A pawl swinging on a fixed journal, 5 mm across and 2.8 mm long, locks the lid of a bench centrifuge: the lid's hook, an upright 2 mm plate, comes down centred over the pivot, pushes the pawl to the right, and rests with the lower edge of its 7.6 x 7.5 mm eye 16 mm above the pivot. To unlock, a solenoid draws a 3 mm pin, 30.9 mm below and 3 mm left of the pivot, straight left by 7 mm with 8 N; a spring returns the pawl against a switch's lever, 33 mm below and 3.3 mm right of the pivot, and after a power cut a 3 mm rod pushed left, 12.5 mm below the pivot and 3.5 mm in front of the pawl's mid-plane, must unlock it. It meets spills, ethanol and a 100 N pull on the lid; we need 3,000 a year.

A 100 N pull must not open the lock, so the nose holds the eye's edge straight above the pivot, where the pull has no lever. The nose is 3.2 mm long and reaches right through the hook, 0.6 mm beyond its far face. The 5.9 mm wide shank stands beside the hook, 4.55 mm off the line of pull, and sees 100 x 4.55 / 14.5 + 100 / 14.8 = 38 MPa. A ramp on the nose lets the closing hook push it aside.

The long tail turns the solenoid's 8 N into 8 x 30.9 / 16 = 15 N at the nose, less the spring's share. The full stroke draws the nose about 0.9 mm clear of the hook. Because the pin runs straight while the pawl swings, its hole is a 5 x 3.3 mm slot. The tail's right edge presses the switch.

A tab 10 mm high, folded forward, catches the rod. Profile and tab are one laser-cut blank of 2.5 mm, which leaves 0.3 mm of end play on the journal. Stainless 420 resists the drips and can be hardened after bending, since the hook rubs the ramp at every closing.

The part in FreeCAD (millimetres):

```python
"""Pawl."""

import FreeCAD as App
import Part
from FreeCAD import Vector
from math import sin, tan

BASE_Z = 8
BASE_T = 6
FLOOR_Z = BASE_Z + BASE_T
RELEASE_AT = (-55, 45.5)
STEEL_T = 2
HOOK_X = 59
HOOK_EYE = 74
PAWL_X = HOOK_X + STEEL_T / 2
PAWL_Z = 58
PAWL_T = 2.5
PAWL_HEEL = 3.3
PAWL_BEND, RELEASE_TAB = 1.5 * PAWL_T, (8.5, 12, 10)  # the tab: its back from the pivot, its length, its height
JOURNAL_D = 5
SOLENOID_AXIS = 13.1
LINK_X, PLUNGER_Z = PAWL_X - 3, FLOOR_Z + SOLENOID_AXIS


def rounded(corners, radius, square=()):
    """A face from its corners, all rounded but the square ones."""
    points = [Vector(x, y, 0) for x, y in corners]
    turns = []
    for i, p in enumerate(points):
        if corners[i] in square:
            turns.append((p, None, p))
            continue
        back = (points[i - 1] - p).normalize()
        ahead = (points[(i + 1) % len(points)] - p).normalize()
        half = back.getAngle(ahead) / 2
        start, end = p + back * (radius / tan(half)), p + ahead * (radius / tan(half))
        middle = p + (back + ahead).normalize() * (radius / sin(half) - radius)
        turns.append((start, middle, end))
    edges = []
    for i, (start, middle, end) in enumerate(turns):
        edges.append(Part.LineSegment(turns[i - 1][2], start).toShape())
        if middle is not None:
            edges.append(Part.Arc(start, middle, end).toShape())
    return Part.Face(Part.Wire(edges))


def slot(x, y, length, width):
    """An upright slot about (x, y), by its overall length."""
    r, h = width / 2, (length - width) / 2
    return Part.Face(Part.Wire([
        Part.LineSegment(Vector(x + r, y - h, 0), Vector(x + r, y + h, 0)).toShape(),
        Part.Arc(Vector(x + r, y + h, 0), Vector(x, y + h + r, 0), Vector(x - r, y + h, 0)).toShape(),
        Part.LineSegment(Vector(x - r, y + h, 0), Vector(x - r, y - h, 0)).toShape(),
        Part.Arc(Vector(x - r, y - h, 0), Vector(x, y - h - r, 0), Vector(x + r, y - h, 0)).toShape(),
    ]))


def pawl_sheet(bore=JOURNAL_D + 0.1):
    """The folded pawl about its pivot, x to the right, y up and z forward from the plate's back: the nose with its ramp, the tab that a rod pushes to release it, and the tail with the slot for the plunger's pin."""
    nose, eye, link = HOOK_EYE - PAWL_Z, LINK_X - PAWL_X, PLUNGER_Z - PAWL_Z
    corner = PAWL_T + PAWL_BEND
    root = corner - RELEASE_TAB[0]  # where the tab's bend starts
    top, bottom = (RELEASE_AT[1] - PAWL_Z - 0.5 + s * RELEASE_TAB[2] / 2 for s in (1, -1))
    corners = [(-1.6, nose + 0.6), (-1.6, nose), (1.6, nose), (1.6, 9), (-5.5, 4), (-5.5, -3), (-1.6, -6), (-1.6, top), (root, top), (root, bottom), (-1.6, bottom),
               (-1.6, link + 5), (eye - 3.4, link + 2.5), (eye - 3.4, link - 1.5), (eye - 2.3, link - 5.5), (PAWL_HEEL, link - 5.5), (PAWL_HEEL, -9), (7.5, 0), (7.5, nose + 1), (5, nose + 5.7), (2.6, nose + 5.7)]
    plate = rounded(corners, 0.4, square=[(root, top), (root, bottom)]).extrude(Vector(0, 0, PAWL_T))
    plate = plate.cut(Part.makeCylinder(bore / 2, PAWL_T + 2, Vector(0, 0, -1)))
    pin_slot = slot(eye, link - 0.7, 5, 3.3)
    pin_slot.translate(Vector(0, 0, -1))
    plate = plate.cut(pin_slot.extrude(Vector(0, 0, PAWL_T + 2)))

    # the bend, a quarter turn up from the plate's edge
    section = Part.Face(Part.makePolygon([
        Vector(root, bottom, 0), Vector(root, top, 0), Vector(root, top, PAWL_T), Vector(root, bottom, PAWL_T), Vector(root, bottom, 0)]))
    bend = section.revolve(Vector(root, bottom, corner), Vector(0, 1, 0), 90)

    # the upright tab, its free corners rounded
    tab = Part.makeBox(PAWL_T, top - bottom, RELEASE_TAB[1] - corner, Vector(-RELEASE_TAB[0], bottom, corner))
    tips = [e for e in tab.Edges
            if abs(e.CenterOfMass.z - RELEASE_TAB[1]) < 1e-6 and e.BoundBox.YLength < 0.01]
    tab = tab.makeFillet(0.4, tips)
    return plate.fuse([bend, tab]).removeSplitter()


result = pawl_sheet()
Part.show(result)
```
